The powered thumb of a prosthetic hand bends about one pivot, 31 degrees in all. An aluminium yoke, 15 mm wide over two cheeks of 2.4 mm, straddles a brass arm 10 mm wide; all three have reamed 3 mm holes in line. A nylon shell with 15.5 mm of room inside slides over the yoke afterwards. The joint carries up to about 400 N and must not work loose. 150 are needed a year.

With the shell only 0.25 mm away on each side, there is no room for a head or a clip. The pin is 15 mm long, flush with the yoke, and holds itself by a press fit.

Only the last 2 mm are oversize, at 3.02 mm, and grip one cheek. The rest is 2.96 mm: it slips through the far cheek and the arm by hand, and the press is needed only at the end. The arm turns on that plain length, with 400 / (10 x 2.96) = 14 MPa on the brass.

Each end of the arm shears the pin with 200 N, or 29 MPa. Bending across the gap stays below 300 MPa, which hardened 420 stainless bears easily. It is turned, hardened and ground, with a small lead-in at the front.

The part in CadQuery (millimetres):

```python
"""Yoke pin."""

import cadquery as cq

RUN, PRESS, LEAD_IN = 0.04, 0.02, 0.3
PIVOT_D = 3
HOUSING_W = 15
WISHBONE_W = 10


def pin_profile(d, length, band_from, band_to):
    """A hardened pin about z = 0 that runs in reamed holes of d; one band of it is pressed into the piece that holds it."""
    shank, band, half = d - RUN, d + PRESS, length / 2
    tail = [(band, half - 0.2), (band - 0.4, half)] if band_to >= half else [(band, band_to - 0.2), (shank, band_to), (shank, half - 0.2), (shank - 0.4, half)]
    return [(0, -half), (shank - 2 * LEAD_IN, -half), (shank, LEAD_IN - half), (shank, band_from), (band, band_from + 0.2), *tail, (0, half)]


profile = pin_profile(PIVOT_D, HOUSING_W, WISHBONE_W / 2 + 0.2, HOUSING_W)

result = (
    cq.Workplane("XZ")
    .polyline([(d / 2, z) for d, z in profile])
    .close()
    .revolve(360, (0, 0, 0), (0, 1, 0))
)
```
